- Job: lock a sliding bumper post into its open-topped slot, and hold the bumper's spring compressed.
- Datum: middle of the bulkhead's top face; y rearward, z up; mm.
- Bulkhead: 3.4 thick (y ±1.7), slot 5.3 wide, screw pilots for 2.2x6.5 at x ±6.5.
- Post: Ø5, along y, axis z −4. It slides 2.5 rearward in use.
- On the post's end is a washer Ø7, whose front face must rest at y 8.7. The spring pulls it forward with 1.4 N.
- The spring is 5.5 shorter at rest than when free. The post has to be lowered into the slot with the spring slack, then pushed back by hand while this part goes in from above.
- Indoor dust; small shocks as the bumper returns.
- 200,000 a year, two in each robot.

Assembly decides the shape. If the washer rested on the bulkhead itself, the spring would have to be squeezed while the post was lowered. A fork 7 mm long fills the room between bulkhead and washer instead. Without it the post can stand 7 mm further forward, more than the spring's 5.5 mm, so the spring is slack.

The fork straddles the post with 0.3 mm of play on each side and bears on the washer's rim. Its legs reach 8 mm down, with a chamfer at the rear foot that leads it in ahead of the washer.

A 1.6 mm plate lies on the bulkhead with two screw holes. A tongue below it fills the top of the slot to 0.2 mm above the post, so the post can't ride up.

Plate, tongue and fork all draw straight down from one parting face, so an ABS injection mould without slides makes them.

The part in CadQuery (millimetres):

```python
"""Bumper retainer. Closes the slot of a bulkhead over its post. Its fork drops in ahead of the post's washer once the bumper is pushed home"""

import math
import cadquery as cq

DRAFT = 0.6
GUIDE_Z = 28
GUIDE_D = 5
BULKHEAD_T = 3.4
BULKHEAD_Z = 32
RETAINER_PITCH = 13
FORK_L = 7  # the retainer's fork fills this room between bulkhead and washer; without it the spring is slack


def lean(height, draft=DRAFT):
    """What a drafted face moves over a height."""
    return abs(height) * math.tan(math.radians(draft))


def u_slot(z, r):
    """A bearing that is open below and flares by two degrees."""
    x_seat = r * math.cos(math.radians(2))
    z_seat = z + r * math.sin(math.radians(2))
    x_open = r + lean(10, 2)
    return (
        cq.Workplane("XZ")
        .moveTo(-x_open, z - 10)
        .lineTo(-x_seat, z_seat)
        .threePointArc((0, z + r), (x_seat, z_seat))
        .lineTo(x_open, z - 10)
        .close()
    )


axis, rear = GUIDE_Z - BULKHEAD_Z, BULKHEAD_T / 2 + FORK_L
foot = axis - 4

fork = (
    cq.Workplane("YX", origin=(0, rear - FORK_L / 2 + 0.02, 1.6))
    .rect(FORK_L - 0.04 + 2 * lean(1.6 - axis), 8.6)
    .extrude(1.6 - foot, taper=DRAFT)
    .cut(u_slot(axis, GUIDE_D / 2 + 0.3).extrude(-(rear + 1)))
)
lead_in = (
    cq.Workplane("YZ")
    .polyline([(rear - 1, foot), (rear + 0.5, foot), (rear + 0.5, foot + 2)])
    .close()
    .extrude(5, both=True)
)
fork = fork.cut(lead_in)  # lead-in

plate = (
    cq.Workplane("XY")
    .slot2D(RETAINER_PITCH + 2 * 2.7, 2 * 2.7)
    .extrude(1.6)
    .faces("<Z")
    .workplane(origin=(0, 0, 0))
    .pushPoints([(RETAINER_PITCH / 2, 0), (-RETAINER_PITCH / 2, 0)])
    .cskHole(2.4, 2.4 + 2 * 0.3, 90)
)

tongue = (
    cq.Workplane("YX", origin=(0, 0.2, 0))
    .rect(BULKHEAD_T, GUIDE_D)
    .extrude(-(axis + GUIDE_D / 2 + 0.2), taper=3)
)

result = fork.union(plate).union(tongue)
```
